Background: the last wheel but one in a servo's gear train, fixed on the pinion that turns the output. Heights are from the top of the output wheel below it.
- Driven by a steel pinion, 10 teeth, module 0.4, 20°, shift +0.4, at 9.15 mm centres; its teeth run from 0.1 to 3.1. Ratio 3.5.
- Sits on a steel pinion with 12 stub teeth, 6.56 mm across, between 0.7 and 3.1. The two must turn as one, without key or glue.
- The output shaft's collar, 7.2 mm across, passes 11.25 mm from this axis.
- The case comes down to 3.5 above.
- Keep 0.7 above the output wheel, for float.
- 0.45 N m at stall, up to 215 rpm, greased, 200,000 a year.

With 35 unshifted teeth of module 0.4 the wheel is 14.8 mm across, which passes the output's collar by 11.25 − 7.4 − 3.6 = 0.25 mm.

It takes the full 2.4 mm of height on its hub. The tooth force at stall is 0.45 / 0.007 = 64 N, and 64 / (2.4 × 0.4 × 0.37) gives 180 MPa at the root before the notch is counted. Brass bears that, cuts fast and runs well against the steel pinion. The teeth are thinned by 0.05 mm for backlash.

The 6.5 mm bore is plain: the harder stub teeth cut their own seats, 0.03 mm deep per side. A 60° countersink on one face leads them in. The result is a flat disc, turned from bar and hobbed, with no hub or web to machine.

The model, in CadQuery:

```python
"""Third wheel, drawn upside down: z = 0 is its upper face, at height 3.1. The countersunk face lies at 0.7 and goes down onto the pinion."""

import math
import cadquery as cq

WHEEL_3 = (0.4, 35, 0, 0.05)
PRESSURE_ANGLE = 20
WHEEL_3_T = 2.4
WHEEL_3_BORE = 6.5
CHAMFER = 0.3  # length of every lead-in
PRESS_ANGLE = 60  # included angle of the lead-ins of the gears' press fits
PRESS_FLARE = CHAMFER * math.tan(math.radians(PRESS_ANGLE / 2))


def polar(r, degrees):
    return r * math.cos(math.radians(degrees)), r * math.sin(math.radians(degrees))


def tip_d(gear):
    module, teeth, shift, _ = gear
    return module * (teeth + 2 + 2 * shift)


def gear_outline(gear):
    """Involute teeth, the first on +X."""
    module, teeth, shift, thinning = gear
    pressure, pitch_r = math.radians(PRESSURE_ANGLE), module * teeth / 2
    base_r, root_r, tip_r = pitch_r * math.cos(pressure), pitch_r - module * (1.25 - shift), tip_d(gear) / 2
    thickness = module * (math.pi / 2 + 2 * shift * math.tan(pressure)) - thinning

    def half_angle(r):
        roll = math.acos(min(base_r / r, 1))
        return math.degrees(thickness / (2 * pitch_r) + math.tan(pressure) - pressure - math.tan(roll) + roll)

    start_r, step = root_r + 0.5 * module, 360 / teeth
    radii = [start_r + (tip_r - start_r) * share for share in (0, 0.15, 0.35, 0.65, 1)]
    outline = cq.Workplane("XY").moveTo(*polar(start_r, -half_angle(start_r)))
    for k in range(teeth):  # one tooth and the rounded root after it
        middle = k * step
        outline = (
            outline
            .spline([polar(r, middle - half_angle(r)) for r in radii[1:]], includeCurrent=True)
            .threePointArc(polar(tip_r, middle), polar(tip_r, middle + half_angle(tip_r)))
            .spline([polar(r, middle + half_angle(r)) for r in radii[-2::-1]], includeCurrent=True)
            .threePointArc(polar(root_r, middle + step / 2), polar(start_r, middle + step - half_angle(start_r)))
        )
    return outline.close()


gear = WHEEL_3
thickness = WHEEL_3_T
bore = WHEEL_3_BORE

disc = (
    gear_outline(gear)
    .extrude(thickness)
    .faces(">Z")
    .workplane(origin=(0, 0, thickness))
    .cskHole(bore, bore + 2 * PRESS_FLARE, PRESS_ANGLE)
)

result = disc
```
